Joins a robot's forearm to the drive that turns it.

- Datum: the drive's output face, z = 0, with the forearm toward +z.
- Drive: Ø27 pilot, twelve M3 on Ø54, every 22.5° from +x but for 45°, 135°, 225° and 315°, and a Ø3 dowel at 11.25° on the same circle. Its turning flange is Ø65. Fixed screw heads on Ø74 end at z = −16.
- Forearm: a Ø92 H7 bore that slides on from +z and stops at z = +11. Its twelve radial M4 screws enter at z = −5, every 30° from 15°, and a Ø6 dowel at radius 40.5 and 90°, which reaches down to z = +5, sets its angle.
- The drive's screws go in before the forearm does.
- Load: 70 N m peak torque, about 40 N m static bending.
- A cable passes through the middle.
- Quantity: 200 a year.

The hub has to take axial screws from the drive and radial ones from the forearm, and guide a Ø92 bore squarely. It is turned from 6061, then drilled and slotted.

An 11 mm disc takes the drive's screws. Twelve M3 at 2.2 kN each and friction of 0.15 hold 12 × 2,200 × 0.15 × 0.027 = 107 N m, against 70. From the disc a skirt reaches 14 mm back round the output flange. It lengthens the guide to 25 mm and gives the radial M4 threads a wall 12 mm thick. Its Ø68 bore clears the turning flange, and its end stays 2 mm off the fixed screw heads.

The outside is Ø91.98, a close sliding fit. The forearm's dowel enters a radial slot of 6.05 × 7.5 mm. It fixes the angle but can't fight the bore over the centre.

CAD program (OpenSCAD, mm):

```openscad
// Forearm hub, on the drive's own axes: the output face, z = 0 in the brief, is at z = 43 here.

$fn = 96;

LEAD = 0.5;
GEAR_FOOT = 8;
OUTPUT_THICK = 8;
DOWEL_HOLE = 3.1;
FOREARM_HUB_D = 92;
FOREARM_HUB_THICK = 11;
FOREARM_HUB_SKIRT = 14;
FOREARM_HUB_PLAY = 0.02;  // H7/g6
FOREARM_HUB_BORE = 68;
FOREARM_DOWEL_AT = 40.5;
FOREARM_SLOT = [7.5, 6.05];  // radial, so that the dowel only clocks the forearm
FOREARM_SLOT_DEPTH = 6.5;
RADIAL_SCREWS = 12;
RADIAL_HEIGHT = 38;
RADIAL_D = 4;
SCREW_CLEAR = 3.4;

// The size 17 drive
length = 27;
out_circle = 54;
out_count = 16;
keepers = [45, 135, 225, 315];  // angles of the output screws that hold only the drive's own flange; the hub has no holes there
tube_d = 15;
out = GEAR_FOOT + length + OUTPUT_THICK;
pilot = tube_d + 12;

FOREARM_HUB_TOP = out + FOREARM_HUB_THICK;
FOREARM_HUB_FOOT = out - FOREARM_HUB_SKIRT;
FOREARM_HUB_LAND = FOREARM_HUB_D - FOREARM_HUB_PLAY;

// Corners (diameter, z); a lead takes LEAD off the diameter and off the height.
FOREARM_HUB_OUTLINE = [
    [pilot, out + LEAD],
    [pilot + LEAD, out],
    [FOREARM_HUB_BORE, out],
    [FOREARM_HUB_BORE, FOREARM_HUB_FOOT + LEAD],
    [FOREARM_HUB_BORE + LEAD, FOREARM_HUB_FOOT],
    [FOREARM_HUB_LAND - LEAD, FOREARM_HUB_FOOT],
    [FOREARM_HUB_LAND, FOREARM_HUB_FOOT + LEAD],
    [FOREARM_HUB_LAND, FOREARM_HUB_TOP - LEAD],
    [FOREARM_HUB_LAND - LEAD, FOREARM_HUB_TOP],
    [pilot + LEAD, FOREARM_HUB_TOP],
    [pilot, FOREARM_HUB_TOP - LEAD]
];

eps = 0.01;

// The solid of revolution about Z, from corners (diameter, z).
module turned(outline) {
    rotate_extrude($fn = 360)
        polygon([for (p = outline) [p[0] / 2, p[1]]]);
}

// A hole through the hub's flange, on the output screws' circle.
module output_hole(d, angle) {
    rotate([0, 0, angle])
        translate([out_circle / 2, 0, out - eps])
            cylinder(d = d, h = FOREARM_HUB_THICK + 2 * eps);
}

module driven_holes() {
    for (k = [0 : out_count - 1]) {
        a = k * 360 / out_count;
        if (!search(a, keepers))
            output_hole(SCREW_CLEAR, a);
    }
    output_hole(DOWEL_HOLE, 180 / out_count);
}

module forearm_slot() {
    reach = (FOREARM_SLOT[0] - FOREARM_SLOT[1]) / 2;
    translate([0, FOREARM_DOWEL_AT, FOREARM_HUB_TOP - FOREARM_SLOT_DEPTH])
        linear_extrude(FOREARM_SLOT_DEPTH + eps)
            hull()
                for (y = [-reach, reach])
                    translate([0, y])
                        circle(d = FOREARM_SLOT[1]);
}

module forearm_screws() {
    inner = FOREARM_HUB_BORE / 2 - 0.2;
    for (k = [0 : RADIAL_SCREWS - 1])
        rotate([0, 0, (k + 0.5) * 360 / RADIAL_SCREWS])
            translate([inner, 0, RADIAL_HEIGHT])
                rotate([0, 90, 0])
                    cylinder(d = RADIAL_D, h = FOREARM_HUB_D / 2 - inner + eps);
}

difference() {
    turned(FOREARM_HUB_OUTLINE);
    driven_holes();
    forearm_slot();
    forearm_screws();
}
```
